A gearmotor beside a treadmill winds a rope that moves a wearer's ankle. The part wanted is the drum on its shaft.

- Shaft: 14 mm, 25 mm long from its collar, with a 5 x 5 x 20 mm parallel key.
- Rope: 2 mm stainless, up to 1,090 N. Its middle must leave the drum 20 mm from the shaft's axis and 7 mm from the collar, in line with a fixed conduit.
- Working travel is 52 mm, back and forth at every step.
- The rope's end is held in a bought barrel nipple, 4 mm in diameter and 10 mm long, whose clamp screw is reached from the shaft's free end.
- A fixed ring with a 44 mm bore surrounds the drum to keep slack rope in place. It ends 16 mm from the collar.
- The drum may not shift along the shaft.

Two a year, indoors.

It is a turned part in 6061, with the keyway and cross holes cut afterwards. The torque is 1,090 × 0.020 = 21.8 N m. The key stands 2 mm out of the shaft, so on the keyway's side that makes 3,110 N over about 2 x 15 mm, or 104 MPa, under two fifths of yield.

The drum is 38 mm in diameter, which puts the rope's middle at 20 mm. The groove is 10 mm wide, so the rope lies in a single layer with turns to spare. Those turns matter: at least one and a half always stay on, and their friction takes most of the pull off the nipple.

Flanges of 43 mm run 0.5 mm inside the ring, too close for a 2 mm rope to slip past.

The nipple sits in a 4.2 mm hole parallel to the shaft, 15.5 mm from its axis. A 2.5 mm radial hole leads the rope to it.

A 26 mm hub, 9 mm long, stands outside the ring and takes an M4 set screw onto the key.

The part in CadQuery (millimetres):

```python
"""Spool."""

import cadquery as cq

LEAD_IN = 0.3
INNER_WIRE = 2
MOTOR_SHAFT = 14
KEY_W = 5
KEY_TOP = 9.3
SPOOL_R = 20
SPOOL_D = 43
FLANGE_T = 3
GROOVE_W = 10
HUB_D = 26
HUB_L = 9
SPOOL_L = 2 * FLANGE_T + GROOVE_W + HUB_L
NIPPLE_D, NIPPLE_R, NIPPLE_Z, NIPPLE_WAY = 4, 15.5, FLANGE_T + GROOVE_W - 2, 2.5


def turned(profile):
    """A solid of revolution about z from (radius, z) corners."""
    return cq.Workplane("XZ").polyline(profile).close().revolve(360, (0, 0, 0), (0, 1, 0))


def spool_profile():
    bore, drum, flange, c = MOTOR_SHAFT / 2, SPOOL_R - INNER_WIRE / 2, SPOOL_D / 2, LEAD_IN
    a, b, e = FLANGE_T, FLANGE_T + GROOVE_W, 2 * FLANGE_T + GROOVE_W
    return [(bore, c), (bore + c, 0), (flange, 0), (flange, a), (drum, a), (drum, b), (flange, b), (flange, e), (HUB_D / 2, e), (HUB_D / 2, SPOOL_L - c), (HUB_D / 2 - c, SPOOL_L), (bore, SPOOL_L)]


SET_SCREW_Z, WIRE_DEPTH = SPOOL_L - HUB_L / 2, SPOOL_R - NIPPLE_R + NIPPLE_D

keyway = cq.Workplane("XY").box(KEY_TOP, KEY_W, SPOOL_L, centered=(False, True, False))
set_screw = cq.Workplane("YZ", origin=(0, 0, SET_SCREW_Z)).circle(2).extrude(HUB_D / 2)
nipple = cq.Workplane("XY").center(0, NIPPLE_R).circle(NIPPLE_D / 2 + 0.1).extrude(SPOOL_L)
wire_way = cq.Workplane("XZ", origin=(0, SPOOL_R, NIPPLE_Z)).circle(NIPPLE_WAY / 2).extrude(WIRE_DEPTH)

spool = turned(spool_profile()).cut(keyway).cut(set_screw).cut(nipple).cut(wire_way)

result = spool
```
